Middle housing of a servo motor. Datum: motor axis and mounting face; z forward, y toward the power plug.
- Stator: 54.03 mm across, z = -10 to -35.2, then a 55.8 mm collar. It enters from behind; torque 2.2 Nm.
- Front flange: joint at z = -6.5, spigot 53.99 mm, M3 screws at (26.5, -16.3) and each quarter turn.
- Rear bracket: joint at z = -41, spigot 55.99 mm, M3 at (26.5, 16.3) and each quarter turn; a gasket 0.8 wide and 1 high seals it.
- Mounting bolts: M5 on a 70 mm circle at 45 degrees, heads 8.5 mm, reached from behind.
- Power socket: base 30.6 x 19.6 at y = 31, z = -28.5; foot 19.1 x 13.5, down to y = 28, centred at z = -29.4; its rear 3 mm, 13 wide, go down to y = 27.1. Its leads go rearward in a resin nose 14.9 wide, up to y = 29.75. Plug screws M2 on 26 x 15.4; earth screw M2.5 at x = -11.8, z = -29.1.
- Housing 78 °C in use, -20 °C stored; coolant.
- 60,000 a year.

Pads, pocket, wire channel and corner channels all come from the die, so A380 is die-cast and only fits, faces, threads and the gasket's rebate are cut. The corner channels clear the M5 heads where they sit and widen toward the front, from 20.3 to 19.4 mm off the axis, which gives the die its draft. At their roots 2.5 mm of wall remains at the front.

The bore is 54 H6, so the stator is a light 0.03 mm shrink fit; a tighter one would strain the casting at -20 °C. At 78 °C the aluminium has outgrown the steel by 0.03 mm (54 x 58 K x 0.00001) and the grip is gone, so the stator goes in wetted with retaining compound, which then holds the 2.2 Nm. It steps to 56 mm at z = -35.2, where the stator's collar stops. The socket's pocket goes down to 27.9 mm from the axis. That leaves a floor of 0.9 mm, the thinnest wall over the stator's steel, but it keeps the hoop closed over most of the stator. Behind it a channel 15.4 mm wide takes the nose under a hump. A rebate 0.8 mm deep squeezes the 1 mm gasket by a fifth. Paint keeps coolant off; the fits, the earth face and both joint faces stay bare, as flange and bracket are earthed through the joints.

The part in CadQuery (millimetres):

```python
"""Frame."""

import math
import cadquery as cq

STOCK = 0.4  # machining stock on cast faces
LEAD_IN = 0.4  # chamfer on spigots and bores
TAP_DRILL = {1.6: 1.25, 2: 1.6, 2.5: 2.05, 3: 2.5, 5: 4.2}
DRILL_POINT = 140
SIDE = 60
FRAME_FRONT = -6.5
FRAME_REAR = -41
CHANNEL_FRONT, CHANNEL_REAR = 19.4, 20.3  # from the axis to the walls of the corner channels
CHANNEL_R, EDGE_R = 5, 1.3
SCREW_OUT, SCREW_ALONG = 26.5, 16.3  # body screws, in two opposite pinwheels
BODY_THREAD = 6.5
BODY_DRILL = 8.5
FRONT_SCREWS = [(SCREW_OUT, -SCREW_ALONG), (SCREW_ALONG, SCREW_OUT), (-SCREW_OUT, SCREW_ALONG), (-SCREW_ALONG, -SCREW_OUT)]
REAR_SCREWS = [(x, -y) for x, y in FRONT_SCREWS]
EDGE_BREAK = 0.3
FRAME_DRAFT = 0.5
STATOR_D = 54
REAR_REGISTER_D, STATOR_STOP = 56, -35.2  # the stator's collar stops on the step between the two bores
CORE_JOINT_Z = -21  # where the die's two bore cores meet
POWER_Z, PAD_W, PAD_L, PAD_R, PAD_TOP, PAD_BLEND = -28.5, 30.6, 19.6, 1.5, 31, 0.8
PLUG_HOLES_W, PLUG_HOLES_L, PLUG_THREAD, PLUG_DRILL = 26, 15.4, 3, 4.2  # four M2 for the power plug
WINDOW_W, WINDOW_R, WINDOW_FRONT, WINDOW_REAR, WINDOW_FLOOR = 19.4, 2.5, -22.5, -36.3, 27.9  # the floor keeps the frame's hoop whole
HUMP_TOP, HUMP_TOP_W, HUMP_FOOT_W, HUMP_FRONT = 32, 16, 21, -38.6
DUCT_W, DUCT_TOP, DUCT_R, DUCT_FRONT = 15.4, 30, 1.6, -33  # channel for the stator's nose and the contacts' tails, which keep 1.5 of air to it
EARTH_X = -11.8
EARTH_Y = 0.6
EARTH_THREAD = 4.2
EARTH_DRILL = 4.9
REBATE_W = 1.2
REBATE_DEPTH = 0.8
REBATE_BLEND = 0.4


def tan(degrees):
    return math.tan(math.radians(degrees))


def grid(w, l, x=0, y=0):
    return [(x + i * w / 2, y + j * l / 2) for i, j in ((-1, -1), (1, -1), (1, 1), (-1, 1))]


def turned(points):
    """A solid of revolution about Z, from (radius, z) corners."""
    return cq.Workplane("XZ").polyline(points).close().revolve(360, (0, 0), (0, 1))


def rounded(w, l, r):
    return cq.Sketch().rect(w, l).vertices().fillet(r).reset()


def lobed(z, radius, w, reach, corner, blend):
    """A disc with a tongue of width w that reaches out along +Y, blended into it."""
    x = w / 2 + blend
    y = math.sqrt((radius + blend) ** 2 - x ** 2)
    touch = (x * radius / (radius + blend), y * radius / (radius + blend))
    return (
        cq.Workplane("XY", origin=(0, 0, z))
        .moveTo(corner - w / 2, reach)
        .lineTo(w / 2 - corner, reach)
        .tangentArcPoint((w / 2, reach - corner), relative=False)
        .lineTo(w / 2, y)
        .tangentArcPoint(touch, relative=False)
        .threePointArc((0, -radius), (-touch[0], touch[1]))
        .tangentArcPoint((-w / 2, y), relative=False)
        .lineTo(-w / 2, reach - corner)
        .tangentArcPoint((corner - w / 2, reach), relative=False)
        .close()
    )


def body_outline(z, half, channel):
    """The body's section: a square with a channel at each corner for the mounting bolts."""
    h, c = half, channel
    points = [(h, -c), (h, c), (c, c), (c, h), (-c, h), (-c, c), (-h, c), (-h, -c), (-c, -c), (-c, -h), (c, -h), (c, -c), (h, -c)]
    roots = cq.selectors.BoxSelector((-c - 1, -c - 1, -1), (c + 1, c + 1, 1))
    return (
        cq.Sketch()
        .polygon(points)
        .vertices(roots)
        .fillet(CHANNEL_R)
        .reset()
        .vertices(">X or <X or >Y or <Y")
        .fillet(EDGE_R)
        .reset()
        .moved(cq.Location((0, 0, z)))
    )


def hump_outline(z, less=0):
    """The hump over the channel; its flanks run on into the wall below."""
    flare, below = (HUMP_FOOT_W - HUMP_TOP_W) / 2 / (HUMP_TOP - SIDE / 2), 0.8
    foot, top = HUMP_FOOT_W / 2 + flare * below - less, HUMP_TOP_W / 2 - less
    low, high = SIDE / 2 - below - less, HUMP_TOP - less
    return (
        cq.Sketch()
        .polygon([(-foot, low), (foot, low), (top, high), (-top, high), (-foot, low)])
        .vertices(">Y")
        .fillet(EDGE_R)
        .reset()
        .moved(cq.Location((0, 0, z)))
    )


def duct_outline(z, less=0, foot=20):
    outline = rounded(DUCT_W - 2 * less, DUCT_TOP - less - foot, DUCT_R - less)
    return outline.moved(cq.Location((0, (DUCT_TOP - less + foot) / 2, z)))


def seal_line(z, out):
    """The rear register with the channel, grown by out."""
    return lobed(z, REAR_REGISTER_D / 2 + out, DUCT_W + 2 * out, DUCT_TOP + out, DUCT_R + out, REBATE_BLEND + REBATE_W - out)


def tapped(size, thread, depth):
    """A blind tapped hole from z = 0 downward."""
    r = TAP_DRILL[size] / 2
    return turned([(0, 0), (size / 2, 0), (size / 2, -thread), (r, -thread), (r, -depth), (0, -depth - r / tan(DRILL_POINT / 2))])


def frame_cores():
    """The bore, cored from both ends, the channel and the socket's pocket."""
    front, rear, bore_r, register_r, step = FRAME_FRONT + STOCK, FRAME_REAR - STOCK, STATOR_D / 2 - STOCK, REAR_REGISTER_D / 2 - STOCK, STATOR_STOP - STOCK
    bore = turned([(0, front), (bore_r + 0.15, front), (bore_r - 0.2, CORE_JOINT_Z), (bore_r + 0.15, step), (register_r - 0.1, step), (register_r + 0.15, rear), (0, rear)])
    duct = cq.Workplane("XY").placeSketch(duct_outline(rear), duct_outline(DUCT_FRONT, 0.15)).loft(ruled=True)
    window = (
        cq.Workplane("XZ", origin=(0, PAD_TOP, (WINDOW_FRONT + WINDOW_REAR) / 2))
        .placeSketch(rounded(WINDOW_W, WINDOW_FRONT - WINDOW_REAR, WINDOW_R))
        .extrude(PAD_TOP - WINDOW_FLOOR, taper=2)
        .faces("<Y")
        .edges()
        .fillet(0.5)
    )
    return bore, duct, window


def frame_casting():
    length, front, rear = FRAME_FRONT - FRAME_REAR, FRAME_FRONT + STOCK, FRAME_REAR - STOCK
    side = lambda z: SIDE / 2 - (z - FRAME_REAR) * tan(FRAME_DRAFT)
    channel = lambda z: CHANNEL_REAR + (CHANNEL_FRONT - CHANNEL_REAR) * (z - FRAME_REAR) / length
    frame = cq.Workplane("XY").placeSketch(*[body_outline(z, side(z), channel(z)) for z in (rear, front)]).loft(ruled=True)
    # pad of the power socket, and the hump behind it
    pad = cq.Workplane("XZ", origin=(0, PAD_TOP, POWER_Z)).placeSketch(rounded(PAD_W, PAD_L, PAD_R)).extrude(2, taper=-3)
    pad_foot = cq.selectors.BoxSelector(
        (-PAD_W / 2 - 1, SIDE / 2 - 0.5, POWER_Z - PAD_L / 2 - 1),
        (PAD_W / 2 + 1, SIDE / 2 + 0.2, POWER_Z + PAD_L / 2 + 1),
    )
    frame = frame.union(pad).edges(pad_foot).fillet(PAD_BLEND)
    hump = cq.Workplane("XY").placeSketch(hump_outline(rear), hump_outline(HUMP_FRONT, 0.05)).loft(ruled=True)
    bridge = cq.Workplane("XZ", origin=(0, PAD_TOP, HUMP_FRONT)).placeSketch(rounded(HUMP_TOP_W + 1, 2, 0.5)).extrude(2, taper=-3)
    frame = frame.union(hump).union(bridge)
    for core in frame_cores():
        frame = frame.cut(core)
    return frame


bore_r, register_r, far, c = STATOR_D / 2, REAR_REGISTER_D / 2, SIDE, EDGE_BREAK
frame = frame_casting()
# end faces, stator bore (54 H6), which also takes the flange, and rear register
frame = frame.cut(turned([
    (0, FRAME_FRONT + 1), (far, FRAME_FRONT + 1), (far, FRAME_FRONT), (bore_r + LEAD_IN, FRAME_FRONT), (bore_r, FRAME_FRONT - LEAD_IN),
    (bore_r, STATOR_STOP + c), (bore_r + c, STATOR_STOP), (register_r, STATOR_STOP), (register_r, FRAME_REAR + REBATE_DEPTH + c), (register_r + c, FRAME_REAR + REBATE_DEPTH),
    (register_r + c, FRAME_REAR), (far, FRAME_REAR), (far, FRAME_REAR - 1), (0, FRAME_REAR - 1),
]))
frame = frame.cut(seal_line(FRAME_REAR, REBATE_W).extrude(REBATE_DEPTH))

body_hole = tapped(3, BODY_THREAD, BODY_DRILL)
for x, y in FRONT_SCREWS:
    frame = frame.cut(body_hole.translate((x, y, FRAME_FRONT)))
rear_hole = body_hole.rotate((0, 0, 0), (1, 0, 0), 180)
for x, y in REAR_SCREWS:
    frame = frame.cut(rear_hole.translate((x, y, FRAME_REAR)))

plug_hole = tapped(2, PLUG_THREAD, PLUG_DRILL).rotate((0, 0, 0), (1, 0, 0), -90)
for x, z in grid(PLUG_HOLES_W, PLUG_HOLES_L, 0, POWER_Z):
    frame = frame.cut(plug_hole.translate((x, PAD_TOP, z)))
earth_hole = tapped(2.5, EARTH_THREAD, EARTH_DRILL).rotate((0, 0, 0), (1, 0, 0), -90)
frame = frame.cut(earth_hole.translate((EARTH_X, PAD_TOP, POWER_Z - EARTH_Y)))

result = frame
```
